Cooling air enters a disk carrier through its plastic front, and radio noise must not leave the same way. 500,000 metal screens a year are needed behind that front. Datum: x from the middle, y rearward from the drive's front, z up from the underside of the lower guide.

- It is clamped between the plastic front, whose back is at y −21.5, and a metal wall behind.
- The plastic body is 25.2 mm wide and 106.4 high; at y −37.1 a collar 26.4 mm wide begins. Stay behind and within it.
- Air passes at z 28 to 78, x ±9. No hole there wider than 5.5 mm; at least 60% open.
- Screws of 2.2 mm at (x 0, z 99.5) and (9, 13); a 3.4 mm peg at (0, 10.4).
- A strip of spring fingers is hemmed over the front edge of one side, z 9.5 to 83.5, and mustn't slide along it.
- Lever cheeks swing at both upper front corners, beyond x ±11, down to z 95 and back to y −25.
- A ground clip 17.8 mm wide, on the front edge of the plastic roof, rests its spring tips on the screen's top at y −22.3.
- Two light pipes pass below the screen, in a channel that reaches up to z 3.8.
- Indoor air, no rust.

Thin sheet gives the most open area and folds round the plastic body. I choose stainless 304, 0.3 mm thick: it needs no plating, and a progressive die pierces, trims and folds it in one run.

- **Holes:** 44 hexagons, 4.2 mm across flats and 4.85 across corners, 5.25 mm apart. The webs are 1.05 mm wide and 64% of the field is open. Round holes with the same webs would leave less.
- **Sides:** folded forward 25.7 mm apart inside, they clear the body by 0.25 mm and stay just within the collar. They run to y −37.0, where the collar covers their edge.
- **Finger strip:** the front edge of each side has a notch 0.8 mm deep and 74 mm long. The strip's hems lie in one, whose ends keep them from sliding; the other stays empty, and there the edge stops 0.9 mm short of the collar.
- **Top:** a flange 21.2 mm wide folds over the roof, between the lever's cheeks. The upper corners of the sides are cut on a slant to clear them.

The part in FreeCAD (millimetres):

```python
"""Shield."""

from math import cos, radians, sin, tan
import FreeCAD as App
import Part
from FreeCAD import Vector

BACK = -21.5
SHIELD_T = 0.3
WALL = BACK + SHIELD_T
HALF = 13.2
FACE = -46.4
BEZEL_H = 106.4
SHOULDER = -24.8
LEDGE = 1
HINGE = (-35.3, 100)
HEEL_R = 4.6
OPEN = 45
BUTTON_Z = 10.4
PEG_D = 3.4
BEZEL_SCREWS = [(0, 99.5), (9, 13)]  # the upper one lies behind the hinge, and takes the lever's pull
SHIELD_HALF, SHIELD_FOOT, SHIELD_LIP, SHIELD_EDGE, FLANGE_W, FLANGE_EDGE, HEX_AF, HEX_PITCH = 12.85, 4, -37, -36.2, 21.2, -29, 4.2, 5.25
STRIP_MID = 46.5
FINGERS = dict(count=11, pitch=8.25)


def turned(point, angle, about=(0, 0)):
    c, s = cos(radians(angle)), sin(radians(angle))
    return about[0] + point[0] * c - point[1] * s, about[1] + point[0] * s + point[1] * c


HEX_HOLES = [((k - 1.5 + row % 2 / 2 - 0.25) * HEX_PITCH, 30.5 + row * HEX_PITCH * cos(radians(30))) for row in range(11) for k in range(4)]


def cheek_relief(play, rear=SHOULDER):
    """The corner that the lever's cheek swings in, cut back by the play. The plastic front's slant, at no play, stops the open lever; the screen's stays clear."""
    y, z = turned((HEEL_R + play, 0), -OPEN, HINGE)
    floor = HINGE[1] - HEEL_R - 0.3 - play
    return [(rear, z + (rear - y) / tan(radians(OPEN))), (y + (floor - z) * tan(radians(OPEN)), floor)]


SHIELD_SLANT = cheek_relief(LEDGE + 0.2, SHOULDER + 0.2)
HEMS = [STRIP_MID + s * ((FINGERS["count"] / 2 - 1) * FINGERS["pitch"] - 0.1) for s in (-1, 1)]  # the strip's hems lie in a long notch, which keeps them from sliding
SHIELD_SIDE = [(SHOULDER + 0.2, BEZEL_H - 1), *SHIELD_SLANT, (SHIELD_LIP, SHIELD_SLANT[1][1]),
               (SHIELD_LIP, HEMS[1]), (SHIELD_EDGE, HEMS[1]), (SHIELD_EDGE, HEMS[0]), (SHIELD_LIP, HEMS[0]), (SHIELD_LIP, SHIELD_FOOT)]
SHIELD_HOLES = [*[(p, 2.6) for p in BEZEL_SCREWS], ((0, BUTTON_Z), PEG_D + 0.2)]


def angle_section(across, y, t=SHIELD_T):
    """A bend of radius t from the shield's back, at that distance across, to a flange that ends at y."""
    centre = Vector(across - t, BACK - t, 0)
    diagonal = Vector(cos(radians(45)), sin(radians(45)), 0)
    inner = Part.Arc(Vector(across - t, BACK, 0), centre + diagonal * t, Vector(across, BACK - t, 0))
    outer = Part.Arc(Vector(across + t, BACK - t, 0), centre + diagonal * (2 * t), Vector(across - t, BACK + t, 0))
    leg = Part.makePolygon([
        Vector(across, BACK - t, 0),
        Vector(across, y, 0),
        Vector(across + t, y, 0),
        Vector(across + t, BACK - t, 0),
    ])
    back = Part.makePolygon([
        Vector(across - t, BACK + t, 0),
        Vector(0, BACK + t, 0),
        Vector(0, BACK, 0),
        Vector(across - t, BACK, 0),
    ])
    return Part.Face(Part.Wire([inner.toShape(), *leg.Edges, outer.toShape(), *back.Edges]))


half = angle_section(SHIELD_HALF, SHIELD_LIP).extrude(Vector(0, 0, BEZEL_H - 1 - SHIELD_FOOT))
shield = half.fuse(half.mirror(Vector(0, 0, 0), Vector(1, 0, 0))).removeSplitter()
shield = shield.translated(Vector(0, 0, SHIELD_FOOT))

side = [Vector(-HALF, y, z) for y, z in [*SHIELD_SIDE, (FACE, SHIELD_FOOT), (FACE, BEZEL_H - 1)]]
shield = shield.cut(Part.Face(Part.makePolygon(side + side[:1])).extrude(Vector(2 * HALF, 0, 0)))

flange = angle_section(2, FLANGE_EDGE).extrude(Vector(0, 0, FLANGE_W))
flange = flange.rotated(Vector(0, 0, 0), Vector(0, 1, 0), -90).translated(Vector(FLANGE_W / 2, 0, BEZEL_H - 2))
shield = shield.fuse(flange).removeSplitter()

hex_r = HEX_AF / 2 / cos(radians(30))
corners = [turned((hex_r, 0), 30 + 60 * (i % 6)) for i in range(7)]
hexagon = Part.Face(Part.makePolygon([Vector(x, WALL + SHIELD_T, z) for x, z in corners]))
hexagon = hexagon.extrude(Vector(0, -3 * SHIELD_T, 0))
holes = [hexagon.translated(Vector(x, 0, z)) for x, z in HEX_HOLES]
for (x, z), d in SHIELD_HOLES:
    holes.append(Part.makeCylinder(d / 2, 3 * SHIELD_T, Vector(x, WALL + SHIELD_T, z), Vector(0, -1, 0)))
shield = shield.cut(Part.makeCompound(holes))

result = shield
Part.show(result)
```
